This piece closes the front of a sand rover's body and carries its forward camera. Datum: rocker pivot, x aft, z up, mm.

- Seam: x −128 from the deck (z 146) down to z 141, −121 at z 99.5, −85 from z 21.5 down to the floor at z −30, straight between. Body half width there: 68 at z 146, 82 at z 141, 95 at z 99.5, 137 from z 21.5 to −15, and 127 at z −30.
- Behind it the top (1.21 sheet) and belly (2 wall) overlap the nose. M4 screws sit 7 aft of the seam: deck y ±39; flanks z 110, 56 and 5.
- Camera: 22 square, 5 deep, seat centre x −223, z 146, looking 15° down; hood screws M2 on a 29 square.
- Range sensor: front face x −171, centre z 60; foam gasket 61 x 54, opening 53 x 44, squeezed to 2.8.
- Frame: ends at x −137, underside z −26.
- Load: 100 N down at x −200, z 145.
- Sand, sun; three a year.

One piece must turn a wide body section into a camera seat and a sensor window, so I print it in ABS, upright on its belly, and plate it. Flat and slightly twisted facets with a 2 mm wall form the skin.

The load tries to tip the nose off the body. About the lowest screws it makes 100 N x 122 mm, and the deck screws stand 141 mm higher, so they share at most 87 N. They need depth for inserts: a tongue 7 mm thick reaches 14 mm under the top and belly, with 0.3 mm of play and tapered sides to lead it in. Along the floor a thinner lip, 1.4 mm, reaches 6 mm aft and can be bedded in silicone.

A wedge-shaped pod carries the camera, with a way for its lead behind. The window's frame stands 3 mm proud, and its opening narrows to the gasket's 53 x 44 mm. A collar inside gives the foam a flat face at x −173.8.

CAD program (CadQuery, mm):

```python
"""Nose."""

import math
import cadquery as cq

SIDES = (-1, 1)  # left, right
INSERT_L = {2: 3, 3: 4, 4: 6}
DECK, BEVEL, CREASE, WAIST, BILGE, KEEL = (68, 146), (82, 141), (95, 99.5), (137, 21.5), (137, -15), (127, -30)  # y, z
SECTION = [DECK, BEVEL, CREASE, WAIST, BILGE, KEEL]
DECK_Z, FLOOR_Z, SIDE_Y = DECK[1], KEEL[1], WAIST[0]
WALL = 2
SHEET = 1.21
FIT = 0.3
GUIDE_L = 3
GUIDE_ANGLE = 25
LAP_L, LAP_T = 6, 1.4  # lips behind the belly's seams, bedded in silicone against sand
NOSE_SEAM = [(-128, DECK_Z), (-128, BEVEL[1]), (-121, CREASE[1]), (-85, WAIST[1]), (-85, FLOOR_Z)]  # x, z
HULL_FILLET = 10
SKIRT_Y = SIDE_Y - WALL - FIT
TONGUE_L, TONGUE_T = 14, 7
DECK_SCREW_Y, FLANK_SCREW_Z, JAW_SCREW_Z = 39, (110, 56), 5
NOSE_POINTS = {
    "crown": (-148, 38, 142), "root": (-181, 30, 130), "forehead": (-209, 39, 112), "brow": (-199, 39, 101),
    "lintel": (-186, 44, 92), "sill": (-179, 45, 26), "groove": (-175, 43, 13), "lip": (-184, 44, 2),
    "underlip": (-183, 44, -5), "chin": (-156, 50, FLOOR_Z), "ridge": (-169, 68, 123), "temple": (-185, 61, 100),
    "cheekbone": (-148, 89, 86), "eye": (-168, 73, 94), "jowl": (-131, 100, 51), "dimple": (-153, 82, 48),
    "scoop": (-118, 102, 62), "jamb": (-181, 53, 91), "nook": (-168, 64, 45), "shelf": (-146, 99, 29),
    "corner": (-149, 105, 15), "jaw": (-146, 104, -15), "mouth": (-178, 55, -14), "throat": (-139, 93, FLOOR_Z),
    **{name: (x, *at) for name, x, at in zip(("deck", "bevel", "crease", "waist", "bilge", "keel"), [p[0] for p in NOSE_SEAM[:4] + NOSE_SEAM[3:]], SECTION)},
}
NOSE_SPINE = "deck crown root forehead brow lintel sill groove lip underlip chin keel bilge waist crease bevel"
NOSE_FACETS = [
    "deck crown ridge bevel", "crown root forehead ridge", "forehead temple ridge", "forehead brow temple",
    "bevel ridge cheekbone crease", "ridge temple eye cheekbone", "brow lintel jamb temple", "temple jamb eye",
    "jamb nook dimple eye", "eye dimple jowl cheekbone", "cheekbone jowl scoop crease", "crease scoop waist",
    "lintel sill nook jamb", "sill shelf dimple nook", "dimple shelf jowl", "scoop jowl waist", "jowl shelf corner waist",
    "sill groove shelf", "groove lip corner shelf", "lip underlip mouth", "lip mouth jaw corner", "underlip chin mouth",
    "mouth chin throat jaw", "corner jaw bilge waist", "jaw throat keel bilge", "chin keel throat",
]
BEZEL_FOOT, BEZEL_TOP, BEZEL_H, WINDOW_MOUTH, WINDOW_THROAT = (86, 65), (76, 63), 3, (65, 56), (53, 44)
CAMERA_TILT = 15
FRONT_EYE = (-223, 0, 146)  # middle of the hood's seat
FRONT_POD = (19, 25, 20, 38, 60)  # half width at the top and at the foot, top and foot from the seat's middle, depth
FRONT_ROOF = (3.5, 54)
POD_CHAMFER = 4
HOOD_SCREW_SPAN = 29
CAMERA_W = 22
CAMERA_T = 5
CAMERA_SINK = 0.3
FRAME_FRONT = -137
RIB_W = 7
RAIL_Y = 52
SENSOR = (46, 62, 56)
SENSOR_X = -125
SENSOR_Z = 60
SENSOR_GASKET, SENSOR_GAP = (61, 54, 4), 2.8


def sin(a):
    return math.sin(math.radians(a))


def cos(a):
    return math.cos(math.radians(a))


def along(line, z):
    """The first coordinate of a line of (u, z) points at the height z."""
    (u0, z0), (u1, z1) = min(zip(line, line[1:]), key=lambda ab: abs(ab[0][1] - z) + abs(ab[1][1] - z) - abs(ab[0][1] - ab[1][1]) + (ab[0][1] == ab[1][1]) * 999)
    return u0 + (u1 - u0) * (z - z0) / (z1 - z0)


def inset(points, amounts):
    """A polygon with each side moved inward by its own amount; side k runs from point k to the next."""
    way = math.copysign(1, sum(a[0] * b[1] - a[1] * b[0] for a, b in zip(points, points[1:] + points[:1])))
    lines = []
    for a, b, amount in zip(points, points[1:] + points[:1], amounts):
        nu, nv = (way * (a[1] - b[1]) / math.dist(a, b), way * (b[0] - a[0]) / math.dist(a, b))
        lines.append((nu, nv, nu * a[0] + nv * a[1] + amount))
    return [((c * e - b * f) / (a * e - b * d), (a * f - c * d) / (a * e - b * d)) for (a, b, c), (d, e, f) in zip(lines[-1:] + lines[:-1], lines)]


def both_sides(half):
    return [*half, *[(-u, v) for u, v in reversed(half)]]


def bore(body, places, d, depth):
    """Round holes that go down the z axis of each place."""
    for place in places:
        body = body.cut(cq.Workplane(place).circle(d / 2).extrude(-depth))
    return body


def behind(body, at, normal):
    """What is left of a body behind a plane."""
    return body.cut(cq.Workplane(cq.Plane(at, normal=normal)).rect(1000, 1000).extrude(500))


def facing(at, normal):
    """A place on a wall: z along the outward normal, x level."""
    level = cq.Vector(0, 0, 1).cross(cq.Vector(normal))
    return cq.Plane(at, level if level.Length > 1e-6 else (1, 0, 0), normal)


def section(top=0.0, side=0.0):
    """The body's cross-section, drawn in by top above the waist and by side below it."""
    return inset(both_sides(SECTION), [top] * 3 + [side] * 5 + [top] * 4)


def lengthwise(outline, start, end):
    """A prism along x over an outline of (y, z)."""
    return cq.Workplane("YZ", origin=(start, 0, 0)).polyline(outline).close().extrude(end - start)


def crosswise(outline, half=2 * SIDE_Y):
    """A prism along y over an outline of (x, z)."""
    return cq.Workplane("XZ").polyline(outline).close().extrude(half, both=True)


def shifted(line, by):
    return [(x + by, z) for x, z in line]


def band(line, start, end):
    """What lies between two copies of a seam line, and beyond its ends."""
    way = math.copysign(20, line[0][1] - line[-1][1])
    line = [(line[0][0], line[0][1] + way), *line[1:-1], (line[-1][0], line[-1][1] - way)]
    return crosswise([*shifted(line, start), *reversed(shifted(line, end))])


def on_flank(x, z, side):
    y = along(SECTION, z)
    return facing((x, side * y, z), (0, side, y - along(SECTION, z + 1)))


def behind_seam(z):
    return along(NOSE_SEAM, z) + TONGUE_L / 2


SHELL_SEATS = [*[facing((behind_seam(DECK_Z), s * DECK_SCREW_Y, DECK_Z), (0, 0, 1)) for s in SIDES], *[on_flank(behind_seam(z), z, s) for s in SIDES for z in FLANK_SCREW_Z]]
JAW_SEATS = [on_flank(behind_seam(JAW_SCREW_Z), JAW_SCREW_Z, s) for s in SIDES]
EYE = facing(FRONT_EYE, (-cos(CAMERA_TILT), 0, -sin(CAMERA_TILT)))


def faceted(points):
    """The nose's skin over the points of one side: flat facets across the middle, flat or twisted ones beside it."""
    at = lambda name, s: cq.Vector(points[name][0], s * points[name][1], points[name][2])
    spine = NOSE_SPINE.split()
    loops = [[at(a, -1), at(a, 1), at(b, 1), at(b, -1)] for a, b in zip(spine, spine[1:] + spine[:1])]
    loops += [[at(name, s) for name in facet.split()] for s in SIDES for facet in NOSE_FACETS]
    is_flat = lambda p: len(p) == 3 or abs((p[1] - p[0]).cross(p[2] - p[0]).normalized().dot(p[3] - p[0])) < 1e-7
    faces = [
        cq.Face.makeFromWires(cq.Wire.makePolygon(p, close=True)) if is_flat(p)
        else cq.Face.makeRuledSurface(cq.Edge.makeLine(p[0], p[1]), cq.Edge.makeLine(p[3], p[2]))
        for p in loops
    ]
    return cq.Solid.makeSolid(cq.Shell.makeShell(faces)).fix()


def wall_inside(skin, points):
    """The same points, moved in until each lies a wall's thickness behind all its facets."""
    moved = {}
    for name, p in points.items():
        corner = cq.Vector(p)
        normals = [f.normalAt(corner) for f in skin.Faces() if any((v.Center() - corner).Length < 1e-3 for v in f.Vertices())]
        step = cq.Vector(0, 0, 0)
        for _ in range(200):
            worst = max(normals, key=step.dot)
            step = step - worst * min(max(step.dot(worst) + WALL, 0), 0.1)
        moved[name] = (corner + step).toTuple()
    return moved


def pod(eye, sizes, land, fall):
    """A wedge with a bevelled roof behind a hood's seat."""
    top_half, foot_half, top, foot, depth = sizes
    wedge = cq.Workplane("XY").polyline(both_sides([(foot_half, -foot), (top_half, top)])).close().extrude(-depth)
    roof = cq.Vector(0, cos(fall), -sin(fall))
    wedge = behind(wedge, (0, top, -land), roof)
    for s in SIDES:
        wedge = behind(wedge, (s * (top_half - POD_CHAMFER), top, -land), roof + cq.Vector(0.7 * s, 0, 0))
    return cq.Workplane(obj=wedge.val().moved(cq.Location(eye)))


def camera_seat(body, eye):
    """The camera's square pocket and the holes for the hood's inserts."""
    pocket = cq.Workplane(eye).rect(CAMERA_W + 0.5, CAMERA_W + 0.5).extrude(-CAMERA_T - CAMERA_SINK)
    holes = (
        cq.Workplane(eye)
        .rect(HOOD_SCREW_SPAN, HOOD_SCREW_SPAN, forConstruction=True)
        .vertices()
        .circle(3 / 2)
        .extrude(-INSERT_L[2] - 1)
    )
    return body.cut(pocket).cut(holes)


def lead_way(eye, depth, drop):
    """The way from a camera's back down into the body."""
    return (
        cq.Workplane(cq.Plane(eye.origin, eye.zDir * -1, eye.xDir))
        .polyline([(CAMERA_T - 1, 0), (depth * 0.7, 0), (depth, -6), (depth, -drop), (CAMERA_T + 2, -drop), (CAMERA_T + 2, -8), (CAMERA_T - 1, -8)])
        .close()
        .extrude(4, both=True)
    )


LINTEL, SILL = NOSE_POINTS["lintel"], NOSE_POINTS["sill"]
WINDOW_SEAT = facing(((LINTEL[0] + SILL[0]) / 2, 0, (LINTEL[2] + SILL[2]) / 2), (SILL[2] - LINTEL[2], 0, LINTEL[0] - SILL[0]))


def tub(depth, start, end, top):
    """What lies at a depth below the lower hull's skin, from start to end and up to a height."""
    outline = inset(both_sides([(SIDE_Y, top), BILGE, KEEL]), [depth] * 5 + [0])
    return lengthwise(outline, start, end).edges("|X and (not >Z)").fillet(HULL_FILLET - depth)


def lap(seam, top):
    """A lip on the piece ahead of a seam, which reaches aft over the floor, the bilges and the sides, up to a height."""
    root = tub(WALL - 0.5, seam - WALL, seam, top)
    lip = tub(WALL + FIT, seam, seam + LAP_L, top)
    return lip.union(root).cut(tub(WALL + FIT + LAP_T, seam - WALL - 1, seam + LAP_L + 1, top + 1))


skin = faceted(NOSE_POINTS)
room = faceted(wall_inside(skin, NOSE_POINTS))
under = (SHEET + FIT, WALL + FIT)

# the tongue lies under the shell and the hull, and holds their screws
tongue = (
    lengthwise(section(*under), NOSE_SEAM[0][0] - 5, 0)
    .edges("|X")
    .filter(lambda e: e.Center().z > CREASE[1])
    .fillet(2 * SHEET)
    .intersect(band(NOSE_SEAM, -1, TONGUE_L))
)
tongue = behind(tongue, (0, 0, JAW_SCREW_Z - TONGUE_L / 2), (0, 0, -1))
for s in SIDES:
    tongue = behind(tongue, (NOSE_SEAM[-1][0] + TONGUE_L - GUIDE_L, s * SKIRT_Y, 0), (sin(GUIDE_ANGLE), s * cos(GUIDE_ANGLE), 0))

opening = [(y, max(z, FLOOR_Z + WALL - 0.1)) for y, z in inset(both_sides(SECTION), [under[0] + TONGUE_T] * 3 + [under[1] + TONGUE_T, WALL + 1, 0, WALL + 1, under[1] + TONGUE_T] + [under[0] + TONGUE_T] * 4)]
mouth = lengthwise(opening, NOSE_SEAM[0][0] - 10, 0).intersect(band(NOSE_SEAM, -WALL - 1.5, TONGUE_L + 1))

# the range sensor's gasket bears on the collar
collar = (
    cq.Workplane("YZ", origin=(SENSOR_X - SENSOR[0] - SENSOR_GAP, 0, SENSOR_Z))
    .rect(*SENSOR_GASKET[:2])
    .extrude(-15)
)
collar = behind(collar, WINDOW_SEAT.toWorldCoords((0, 0, -WALL)), WINDOW_SEAT.zDir)

bezel = (
    cq.Workplane(WINDOW_SEAT)
    .workplane(offset=-0.5)
    .rect(*BEZEL_FOOT)
    .workplane(offset=BEZEL_H + 0.5)
    .rect(*BEZEL_TOP)
    .loft()
)
backing = cq.Workplane(WINDOW_SEAT).workplane(offset=-1).rect(*WINDOW_MOUTH).extrude(-BEZEL_H)
window = (
    cq.Workplane(WINDOW_SEAT)
    .workplane(offset=BEZEL_H)
    .rect(*WINDOW_MOUTH)
    .workplane(offset=-2 * BEZEL_H)
    .rect(*WINDOW_THROAT)
    .workplane(offset=-10)
    .rect(*WINDOW_THROAT)
    .loft(ruled=True)
)

nose = (
    cq.Workplane(obj=skin)
    .union(pod(EYE, FRONT_POD, *FRONT_ROOF))
    .cut(cq.Workplane(obj=room))
    .union(tongue)
    .cut(mouth)
    .cut(crosswise([(FRAME_FRONT - 3, FLOOR_Z + WALL - 0.2), (0, FLOOR_Z + WALL - 0.2), (0, 0), (FRAME_FRONT - 3, 0)], RAIL_Y + RIB_W))  # room for the frame
    .union(lap(NOSE_SEAM[-1][0], JAW_SCREW_Z - TONGUE_L / 2 + 1))
    .union(bezel)
    .union(backing)
    .union(collar)
    .cut(window)
)
nose = camera_seat(nose, EYE).cut(lead_way(EYE, 19, 38))
nose = bore(nose, SHELL_SEATS, 5, under[0] + TONGUE_T + 0.5)
nose = bore(nose, JAW_SEATS, 5, under[1] + TONGUE_T + 0.5)

# Wide shells are built diagonally, as they lie on the printer's bed; their outermost corners are blunted.
nose = nose.rotate((0, 0, 0), (0, 0, 1), 45)
box = nose.val().BoundingBox()
near, far = 0.7, 2.5
nose = behind(nose, (box.xmin + near, 0, 0), (-1, 0, 0))
nose = behind(nose, (box.xmax - far, 0, 0), (1, 0, 0))
nose = behind(nose, (0, box.ymin + near, 0), (0, -1, 0))
nose = behind(nose, (0, box.ymax - far, 0), (0, 1, 0))

result = nose
```
